Design the strut that holds the outer corner of a spray drone's propeller guard away from the hub on its arm. It is bonded at both ends in sockets of 8.2 mm bore on one line, their floors 398.4 mm apart and their mouths 343 mm apart. When the guard brushes a wall, allow 100 N along the strut; it lives outdoors in spray, adds weight far from the aircraft's centre, and is needed 160 times a year.

A strut that is only pushed along its length fails by buckling, so the metal belongs far from the axis. The sockets fix the outside at 8 mm, with 0.1 mm all round for epoxy, and a 0.5 mm wall is enough inside that.

Between the socket mouths, taken as pinned, the tube buckles at π² x 71,700 x 83 / 343² = about 500 N, five times the load. A solid rod would be stiffer but weigh over four times as much.

I use drawn 7075 tube, whose high yield lets it spring back from a sideways knock that would leave a softer tube bent. It is sawn to 398 mm, which leaves 0.4 mm between the socket floors, and anodised against the spray. It has no holes, since glue holds both ends and a hole would weaken so thin a wall.

The part in OpenSCAD (millimetres):

```openscad
// Side spoke.

$fn = 96;

GUARD_R = 385;
GUARD_FAN = 48;
GUARD_FOCUS = 98;
ROD_D = 8;
ROD_WALL = 0.5;
SIDE_SOCKET = [50, 85];
NODE_STOP = 8;
FOCUS = [-GUARD_FOCUS, 0];
TIP = polar(GUARD_R, GUARD_FAN);
SIDE_SPOKE_L = round(norm(TIP - FOCUS) - SIDE_SOCKET[0] - NODE_STOP - 0.5);

function polar(radius, degrees) = [radius * cos(degrees), radius * sin(degrees)];

module piece(d, wall, length) {
    linear_extrude(length)
        difference() {
            circle(d / 2);
            circle(d / 2 - wall);
        }
}

piece(d = ROD_D, wall = ROD_WALL, length = SIDE_SPOKE_L);
```
